Behind the rear cap of an underwater drone, a guard must bridge the cable plugs, serve as handle and lifting point, and carry the two screws that jack the cap in and out. Measured from the cap's centre, it sits on two M4 posts, 40 mm tall, at x = ±61; the jack screws have 6 mm shoulders at x = ±83, and a fixed 4 mm pin at (−83, 10) must enter it so that the cap goes in one way up. A charging socket 21 mm across at (0, −10) and a vent 15 mm across at (0, 18) must stay reachable from behind, the lift is 300 N straight aft and centred, and 40 are needed a year for use in salt water.

Everything here lies in one plane, so a flat plate does the work: 5052-H32, 8 mm thick, laser cut, drilled in a jig, tumbled and anodised. No fold is needed.

A 22 mm bar links the posts and jack screws. In its middle a ring, 64 mm outside and 52 mm inside, forms the lifting eye. The opening surrounds both the charging socket and the vent, so they are reached through it.

The ring is weakest on the centre line, where two strips 6 mm wide remain. With 300 N between posts 122 mm apart, the moment is 9,150 N mm on 128 mm³, or 71 MPa, against a yield of about 190 MPa.

The ends widen to 34 mm, which leaves 4.2 mm of metal beyond the pin's hole. That hole is 5.5 mm, so the 4 mm pin finds it easily.

The model, in OpenSCAD:

```openscad
// Cable guard. Bridges the plugs. It is the cap's handle and the lifting eye, and carries the jack screws. z = 0 is the face on the posts, 40 mm behind the cap.

$fn = 96;

JACK_X = 83;
KEY_PIN_Z = 10;
GUARD_POST_X = 61;
GUARD_THICK = 8;
GUARD_BAR = 22;
GUARD_EYE = [52, 64];
GUARD_END = [20, 34];
JACK_D = 6;
CLEAR = [[2.5, 2.9], [3, 3.4], [4, 4.5], [5, 5.5], [6, 6.6]];
GUARD_POSTS = [for (s = [1, -1]) [s * GUARD_POST_X, 0]];
JACKS = [for (s = [1, -1]) [s * JACK_X, 0]];
KEY_PIN_AT = [-JACK_X, KEY_PIN_Z];

module rounded_rectangle(size, r) {
    offset(r = r)
        square([size[0] - 2 * r, size[1] - 2 * r], center = true);
}

module outline() {
    offset(r = -1.5) offset(delta = 1.5) {
        square([2 * JACK_X, GUARD_BAR], center = true);
        circle(d = GUARD_EYE[1]);
        for (p = JACKS)
            translate(p) rounded_rectangle(GUARD_END, 3);
    }
}

module holes(places, d) {
    for (p = places)
        translate(p) circle(d = d);
}

module guard() {
    linear_extrude(height = GUARD_THICK)
        difference() {
            outline();
            circle(d = GUARD_EYE[0]);
            holes(GUARD_POSTS, lookup(4, CLEAR));
            holes(JACKS, lookup(JACK_D, CLEAR));
            holes([KEY_PIN_AT], lookup(5, CLEAR));
        }
}

guard();
```
